The lower plate of a small ducted camera quadcopter carries four 18 g motors, each pulling 5 N, and live circuit boards. From its centre, x aft: motors at (±48, ±62) on four M2 screws on a 12 mm circle; M3 pillars at (-86, ±15.5), (83.5, ±15), (-26.5, 0), (35, 0) and 43.3 mm from each motor axis, 120° either side of its lead heading, which runs towards the plate's middle at 60° to x; boards on 20 and 30.5 mm squares at the centre and a 20 mm square at x 53.5; a belly strap through 21 x 3 mm slots at (0, ±18); camera-mount tabs of 9 x 1.5 mm at (-73, ±10.25); and round each motor a 79.7 mm air duct entering from above, notched 7.5 mm wide at the lead heading and both pillar headings, inside a bumper skirt of 47.4 mm radius. We need 5,000 a year for outdoor use, but this first set only proves programs and fits and will not fly, so sheet cost matters more than stiffness.

Everything mates in one plane, so this is a flat sheet, drilled and routed in one set-up. Phenolic laminate is cheap and insulates the boards.

Each duct needs an open exit, so the motor sits on a 17.5 mm pad held by three struts under the duct's notches. They are 4.8 mm wide in 2.5 mm sheet. Under a third of 5 N, a 31.6 mm cantilever sees 1.67 x 31.6 / 5.0 = 10.5 MPa. The outer struts end at the pillars, so thrust passes straight into them.

The rings run from 40.3 to 47 mm radius: clear of the duct inside and of the skirt outside. A 38 mm spine joins them and carries the boards. Where two rings merge, a 4 x 24 mm slot saves weight and leaves 5.7 mm on each side.

The price of phenolic is a soft pad. With its motor it bounces at roughly 280 Hz, below the 500 Hz of hover, so plates for flight are cut from carbon sheet.

The part in build123d (millimetres):

```python
"""Bottom plate."""

from math import cos, radians, sin, sqrt
from build123d import *

ROTOR_X, ROTOR_Y = 48, 62
INNER_STRUT = 240  # heading of the strut that carries the motor leads, at the rear right rotor
STRUT_STEP = 120
M3_HOLE, M2_HOLE = 3.2, 2.2
DUCT_POST_R = 43.3  # from motor axis to pillar, with 1.4 of plate between its hole and the opening for the duct
NOSE_POST, TAIL_POST = (-86, 15.5), (83.5, 15)
FRONT_POST_X, REAR_POST_X = -26.5, 35
BOTTOM_T = 2.5
CAMERA_T = 1.5
RING_R, WAIST_R = 47, 5
RING_BORE_R = 40.3  # 0.45 clear of the duct all round
SPINE_HALF, SPINE_ROOT_R = 19, 2.5
EAR_R = SPINE_HALF - NOSE_POST[1]
TAIL_X, TAIL_R = 87.5, 4
BOTTOM_NOSE = (-79, 12)
CORNER_R = 1.1  # for a 2 mm cutter; the camera slots, 1.6 wide with corners of 0.6, take a 1 mm one
TAIL_SLOT = (73.5, 7, 23.5, 3)
SIDE_WINDOW_L, SIDE_WINDOW_SWEEP = 42, 13
CAMERA_WINDOW = (-49, 23, 22, 4)
STACK_WINDOW = (0, 12, 12, 3)
VENT, VENT_R = [(8.5, 3), (23, 3), (23, 12), (17.5, 12)], 2
BELLY_STRAP_Y, BELLY_STRAP_L, BELLY_STRAP_W = 18, 21, 3
BOTTOM_SIDE_WINDOW = (23.5, 37)
WAIST_SLOT_W, WAIST_SLOT_L = 4, 24  # lightens the plate where two rings merge
STACK_SMALL, STACK_LARGE = 20, 30.5  # flight stack patterns for M2 and M3
VIDEO_X = 53.5  # a video transmitter of up to 30 x 34 stands here, on the 20 x 20 pattern
VIDEO_WINDOW = (VIDEO_X, 19.5, 19.5, 6)
PAD_D, PAD_BORE, MOTOR_PCD = 17.5, 5.5, 12
STRUT_W, STRUT_ROOT_R = 4.8, 3
CAMERA_GAP = 19
CAMERA_Y = (CAMERA_GAP + CAMERA_T) / 2
TAB_X = -73
TAB_L = 9
TAB_PLAY, RELIEF_D, RELIEF_OUT = 0.1, 1.2, 0.6
QUADRANTS = [(1, 1), (-1, 1), (1, -1), (-1, -1)]  # rear right, front right, rear left, front left


def polar(radius, angle):
    return radius * cos(radians(angle)), radius * sin(radians(angle))


def four(x, y):
    return [(sx * x, sy * y) for sx, sy in QUADRANTS]


def at_stations(points):
    """Points given about one rotor axis, repeated at all four."""
    return [tuple((station * Pos(*point)).position)[:2] for station in STATIONS for point in points]


ROTORS = four(ROTOR_X, ROTOR_Y)
STATIONS = [Location(Plane(rotor, x_dir=way, z_dir=(0, 0, 1))) for rotor, way in zip(ROTORS, four(*polar(1, INNER_STRUT)))]
LIP_HOLES = [polar(DUCT_POST_R, angle) for angle in (STRUT_STEP, -STRUT_STEP)]
DUCT_POSTS = at_stations(LIP_HOLES)
END_POSTS = [(x, side * y) for x, y in (NOSE_POST, TAIL_POST) for side in (1, -1)]
BODY_POSTS = END_POSTS + [(FRONT_POST_X, 0), (REAR_POST_X, 0)]
POSTS = BODY_POSTS + DUCT_POSTS
MOTOR_HOLES = at_stations([polar(MOTOR_PCD / 2, angle) for angle in range(45, 360, 90)])
M2_STACK_HOLES, M3_STACK_HOLES = (four(pitch / 2, pitch / 2) for pitch in (STACK_SMALL, STACK_LARGE))
VIDEO_HOLES = [(VIDEO_X + x, y) for x, y in M2_STACK_HOLES]


def figure_of_eight(ring_r, waist_r):
    """The outline round a front and a rear duct."""
    waist_y = sqrt((ring_r + waist_r) ** 2 - ROTOR_X**2)
    x, y = ROTOR_X * waist_r / (ring_r + waist_r), waist_y * ring_r / (ring_r + waist_r)
    with BuildSketch() as eight:
        with BuildLine():
            for side in (1, -1):
                ThreePointArc((side * x, -side * y), (side * (ROTOR_X + ring_r), 0), (side * x, side * y))
                ThreePointArc((side * x, side * y), (0, side * (waist_y - waist_r)), (-side * x, side * y))
        make_face()
    return eight.sketch


def spine(nose_x, nose_r):
    """The middle of a plate: a square tail, and at the nose an arc whose straight flanks run out into two ears."""
    ear, arc = Vector(NOSE_POST), Vector(nose_x - nose_r, 0)
    span = ear - arc
    flank = sqrt(span.length**2 - (nose_r + EAR_R) ** 2)
    across = (span * (nose_r + EAR_R) + Vector(span.Y, -span.X) * flank) / span.length**2
    with BuildSketch() as middle:
        with BuildLine():
            side = Line((ear.X, SPINE_HALF), (TAIL_X - TAIL_R, SPINE_HALF))
            corner = RadiusArc(side @ 1, (TAIL_X, SPINE_HALF - TAIL_R), TAIL_R)
            Line(corner @ 1, (TAIL_X, 0))
            ThreePointArc(side @ 0, (ear.X - EAR_R, ear.Y), ear - across * EAR_R)
            Line(ear - across * EAR_R, arc + across * nose_r)
            RadiusArc(arc + across * nose_r, (nose_x, 0), nose_r)
            mirror(about=Plane.XZ)
        make_face()
    return middle.sketch


def side_window(base_y, end_y):
    """The opening between spine, front ring and rear ring."""
    with BuildSketch() as window:
        with Locations((0, base_y)):
            RectangleRounded(SIDE_WINDOW_L, ROTOR_Y - base_y, SIDE_WINDOW_SWEEP, align=(Align.CENTER, Align.MIN))
        with Locations((0, ROTOR_Y)):
            add(figure_of_eight(RING_R, WAIST_R), mode=Mode.SUBTRACT)
        Rectangle(2 * SIDE_WINDOW_L, 2 * end_y, mode=Mode.INTERSECT)
        corners = window.vertices().sort_by(Axis.X)
        fillet([corners[0], corners[-1], *corners.filter_by_position(Axis.Y, end_y - 0.01, end_y + 0.01)], CORNER_R)
    return window.sketch


def plate_blank(nose, side_span, windows):
    """Four rings on a spine, with side windows, windows on the centre line and slots for the camera-mount tabs."""
    with BuildSketch() as blank:
        add(spine(*nose))
        Rectangle(2 * ROTOR_X, 2 * ROTOR_Y)
        with Locations((0, ROTOR_Y), (0, -ROTOR_Y)):
            add(figure_of_eight(RING_R, WAIST_R))
        root_x = ROTOR_X + sqrt(RING_R**2 - (ROTOR_Y - SPINE_HALF) ** 2)
        fillet([blank.vertices().sort_by_distance(root)[0] for root in four(root_x, SPINE_HALF)], SPINE_ROOT_R)
        with PolarLocations(0, 2):
            add(side_window(*side_span), mode=Mode.SUBTRACT)
        for x, length, width, radius in windows:
            with Locations((x, 0)):
                RectangleRounded(length, width, radius, mode=Mode.SUBTRACT)
        with Locations((TAB_X, CAMERA_Y), (TAB_X, -CAMERA_Y)):
            Rectangle(TAB_L + TAB_PLAY - RELIEF_D, CAMERA_T + TAB_PLAY, mode=Mode.SUBTRACT)
            with GridLocations(TAB_L + TAB_PLAY - RELIEF_D, 0, 2, 1):
                SlotOverall(CAMERA_T + TAB_PLAY + 2 * RELIEF_OUT, RELIEF_D, rotation=90, mode=Mode.SUBTRACT)
    return blank.sketch


def four_openings(corners, radius):
    """A polygon with round corners, mirrored into all four quadrants."""
    with BuildSketch() as openings:
        Polygon(*corners, align=None)
        fillet(openings.vertices(), radius)
        mirror(about=Plane.XZ)
        mirror(about=Plane.YZ)
    return openings.sketch


def air_ways():
    """The three openings between the struts of one motor pad."""
    with BuildSketch() as ways:
        Circle(RING_BORE_R)
        Circle(PAD_D / 2, mode=Mode.SUBTRACT)
        with PolarLocations(0, 3):
            Rectangle(RING_R, STRUT_W, align=(Align.MIN, Align.CENTER), mode=Mode.SUBTRACT)
        fillet([v for v in ways.vertices() if Vector(v).length < PAD_D], STRUT_ROOT_R)
        fillet([v for v in ways.vertices() if Vector(v).length > PAD_D], CORNER_R)
    return ways.sketch


with BuildPart() as plate:
    with BuildSketch():
        add(plate_blank(BOTTOM_NOSE, BOTTOM_SIDE_WINDOW, [CAMERA_WINDOW, STACK_WINDOW, VIDEO_WINDOW, TAIL_SLOT]))
        add(four_openings(VENT, VENT_R), mode=Mode.SUBTRACT)
        with Locations((0, BELLY_STRAP_Y), (0, -BELLY_STRAP_Y)):
            RectangleRounded(BELLY_STRAP_L, BELLY_STRAP_W, CORNER_R, mode=Mode.SUBTRACT)
        with Locations((0, ROTOR_Y), (0, -ROTOR_Y)):
            RectangleRounded(WAIST_SLOT_W, WAIST_SLOT_L, CORNER_R, mode=Mode.SUBTRACT)
        with Locations(*STATIONS):
            add(air_ways(), mode=Mode.SUBTRACT)
    extrude(amount=BOTTOM_T)
    with Locations(*ROTORS):
        Hole(PAD_BORE / 2)
    with Locations(*POSTS, *M3_STACK_HOLES):
        Hole(M3_HOLE / 2)
    with Locations(*MOTOR_HOLES, *M2_STACK_HOLES, *VIDEO_HOLES):
        Hole(M2_HOLE / 2)

result = plate.part
```
